Upright side plate for a robot's lift platform; the rack weighs 800 kg. Datum: floor centre between the drive wheels, y rearward, z up, in mm.

- Room: 240 to 261 from the centre line.
- 20 mm pivot pins enter from outside at (y −155, z 100) and (315, 160); 20 mm rocker journals from inside at (−76, 100) and (245, 100).
- Cross plates butt against its inner face at y −213 to −159, z 46 to 66, and y 58 to 162, z 48 to 76. The rear one brings 550 N m about the sideways axis.
- A 90 mm round reducer passes through at (0, 100). Its motor, with a plug 53 above that axis, draws out sideways. The platform moves 5 up or down there.
- The opposite plate must clear a motor tail of 45 radius at (120, 125). One outline shall serve both.
- A bearing seat stands in the same room under the pin at (315, 160): 44 wide with a round top at z 122, on a foot from y 274 to 356 up to z 58.

Loads: 6 kN at the front pivot in a stop, 4.5 kN at each rocker. 300 a year.

A flat plate does this job, so I cut it by laser from 20 mm S355 and grind it to 19 mm. That leaves room for a bush flange and running play in the 21 mm space. Four 23 mm bores take plain bushes for the pins and journals.

The reducer cuts the plate nearly in two. An arch 100 mm wide and open up to z 156 clears it and, with the platform level, lets the motor and its plug out with 3 mm to spare. With the platform 5 mm down the plug would catch by 2 mm, so level it first. The crown above is 53 mm deep. It is worst loaded near its rear end, at y 25. Taking 6 kN × 180 mm with no relief gives 1080 N m and about 120 MPa, well below the 345 of S355 at this thickness.

The rear cross plate's moment goes through two 10 mm dowels, 84 mm apart, with 6.5 kN on each. Three M8 screws clamp that joint. The front plate has two dowels and one screw. The screw heads are sunk, because the next plate is only 2 mm away.

The 96 mm opening at (120, 125) is for the opposite side's motor.

CAD program (CadQuery, mm):

```python
"""Left beam, drawn flat: x is the brief's y, y is its z, and z = 0 is the middle of the plate's thickness, with -z outward."""

import cadquery as cq

AXLE_Z = 100
DRIVE_PILOT = 100
SOCKET_WAY = (28, 56)
PLATE_T = 20
GROUND_T = 19
BUSH_D = 23
EYE_R = 18
SEAT_EYE_R = 22
BEAM_TOP, BEAM_NOSE = 209, (-250, 181)
HINGE_Y = 165
PIVOT_Y = -155
SWING_Y = 315
SWING_L = 60
CROSS_Z = 46
BED_Z = 48
BED_T = 28
BED_TOP = BED_Z + BED_T
FRONT_CROSS = dict(z=CROSS_Z, t=PLATE_T, screws=(-186,), dowels=(-203, -169), guide=(-118, -190))
REAR_CROSS = dict(z=BED_Z, t=BED_T, screws=(88, 110, 132), dowels=(68, 152), guide=(118, 190))  # this plate's 550 N m puts 6.5 kN on a dowel
BEAM_DOWEL_SLIP = 10.03
ENCODER_WAY = 96  # the lift motor's tail reaches into the right beam
ROCKER_Y = (-76, 245)
CRANK_Y = 120
CRANK_Z = 125
HEADS = {3: 5.5, 4: 7, 5: 8.5, 6: 10, 8: 13, 10: 16}  # ISO 4762
CLEAR = {3: 3.4, 4: 4.5, 5: 5.5, 6: 6.6, 8: 9, 10: 11}


def sunk_holes(body, points, d, bottom):
    """Clearance holes with a counterbore for an ISO 4762 head, from the height bottom up."""
    face = cq.Workplane("XY", origin=(0, 0, bottom))
    holes = face.pushPoints(points).circle(CLEAR[d] / 2).extrude(GROUND_T)
    heads = face.pushPoints(points).circle((HEADS[d] + 1.5) / 2).extrude(d + 0.5)
    return body.cut(holes).cut(heads)


BEAM_BORES = [(PIVOT_Y, AXLE_Z), (SWING_Y, AXLE_Z + SWING_L), *[(y, AXLE_Z) for y in ROCKER_Y]]
BEAM_SCREWS, BEAM_DOWELS = ([(y, cross["z"] + cross["t"] / 2) for cross in (FRONT_CROSS, REAR_CROSS) for y in cross[kind]] for kind in ("screws", "dowels"))
BEAM_TOOLING = [(-190, 100), (-65, 175), (55, 180), (205, 90), (275, 160)]
BEAM_WINDOWS = [[(-196, 130), (-92, 130), (-92, 180), (-196, 167)], [(190, 130), (246, 130), (246, 168), (190, 173)]]

chin, heel, tail, tail_z = -214, ROCKER_Y[1] + 24, SWING_Y + SEAT_EYE_R, AXLE_Z + SWING_L
outline = [
    (chin, CROSS_Z), (PIVOT_Y, CROSS_Z), (-110, BED_TOP), (0, BED_TOP), (0, BED_Z), (HINGE_Y, BED_Z), (heel, 80), (heel, 132), (tail, tail_z - EYE_R), (tail, tail_z + SEAT_EYE_R),
    (20, BEAM_TOP), (-20, BEAM_TOP), BEAM_NOSE, (BEAM_NOSE[0], 156), (chin, 120),
]

profile = cq.Workplane("XY", origin=(0, 0, -GROUND_T / 2)).polyline(outline).close()
for window in BEAM_WINDOWS:
    profile = profile.polyline(window).close()
beam = profile.extrude(GROUND_T).edges("|Z").fillet(8)

drive_way = cq.Workplane("XY").box(DRIVE_PILOT, 2 * (AXLE_Z + SOCKET_WAY[1]), GROUND_T).edges("|Z").fillet(30)
encoder_way = cq.Workplane("XY", origin=(CRANK_Y, CRANK_Z, -GROUND_T / 2)).circle(ENCODER_WAY / 2).extrude(GROUND_T)
beam = beam.cut(drive_way).cut(encoder_way)

beam = (
    beam.faces(">Z").workplane(origin=(0, 0, GROUND_T / 2))
    .pushPoints(BEAM_BORES).hole(BUSH_D)
    .pushPoints(BEAM_DOWELS).hole(BEAM_DOWEL_SLIP)
    .pushPoints(BEAM_TOOLING).hole(CLEAR[6])
)
beam = sunk_holes(beam, BEAM_SCREWS, 8, -GROUND_T / 2)

result = beam
```
